The dolly's motor drives two wheel axles, 104 mm apart, with one ribbed belt to each. I need the pulley for the axle end, preferably one design for both.

Measured outward from the bogie's side plate, the belts' middles run at 8 and 20 mm. Both are 4-rib PJ belts, 1.6 mm thick outside the pulley, from a 24 mm motor pulley. The 12 mm axles stand out 26 mm and have a flat 1 mm deep that starts at 2 mm.

The motor gives 1.27 N m at up to 3,000 rpm. The wheels roll at a radius of 43 mm and must reach 3 m/s; beyond that, take all the reduction you can. A guard keeps everything, belts included, within 53 mm of the axle. One pulley may have to pass 5.4 N m. 120 a year.

Reduction is limited by the guard: 53 mm less the belt allows a diameter of 102.8. I take 100 mm. With the 24 mm motor pulley that gives 3.88:1 at the belts' pitch line, 1.2 mm outside the pulleys, and 3 m/s needs about 2,590 rpm.

One shape serves both belts because the rim sits at one end and the hub at the other. The rim is 11.5 mm wide and the whole pulley 24. Fitted one way, the grooves' middle is 8 mm from the side plate; turned round, it is at 20.

The part is turned from aluminium, with rim, four PJ grooves and bore in one chucking so that the grooves run true. The 28 mm hub leaves 8 mm of wall for an M5 set screw, which bears on the axle's flat. Six 24 mm holes lighten the disc and leave about 5 mm under the grooves.

The part in CadQuery (millimetres):

```python
"""Wheel pulley. z = 0 is the rim's face, which stands 2 mm off the side plate; turned round, the hub's end stands there."""

from math import radians, tan
import cadquery as cq

LEAD_IN = 0.5
AXLE_D = 12
RIBS, RIB_PITCH, RIB_DEPTH, RIB_ANGLE, RIM_W = 4, 2.34, 2.2, 40, 12  # ISO 9982 profile PJ
WHEEL_PULLEY_D = 100


def turned(profile):
    """A body of revolution about z, from points (diameter, z)."""
    return cq.Workplane("XZ").polyline([(d / 2, z) for d, z in profile]).close().revolve(360, (0, 0, 0), (0, 1, 0))


def rib_grooves(d, middle):
    """The points of four PJ grooves about z = middle, rising."""
    flank, root = RIB_DEPTH * tan(radians(RIB_ANGLE / 2)), 0.2
    centres = [middle + (k - (RIBS - 1) / 2) * RIB_PITCH for k in range(RIBS)]
    return [p for z in centres for p in ((d, z - root - flank), (d - 2 * RIB_DEPTH, z - root), (d - 2 * RIB_DEPTH, z + root), (d, z + root + flank))]


d, end = WHEEL_PULLEY_D, 2 * RIM_W
pulley = turned([(AXLE_D, LEAD_IN), (AXLE_D + 1, 0), (d, 0), *rib_grooves(d, RIM_W / 2), (d, RIM_W - 0.5), (28, RIM_W - 0.5), (28, end - 0.5), (27, end), (AXLE_D + 1, end), (AXLE_D, end - LEAD_IN)])
pulley = pulley.cut(cq.Workplane("XY").polarArray(61 / 2, 0, 360, 6).circle(24 / 2).extrude(RIM_W))
pulley = pulley.cut(cq.Workplane("XZ", origin=(0, -14, 1.5 * RIM_W)).circle(5 / 2).extrude(-12))

result = pulley
```
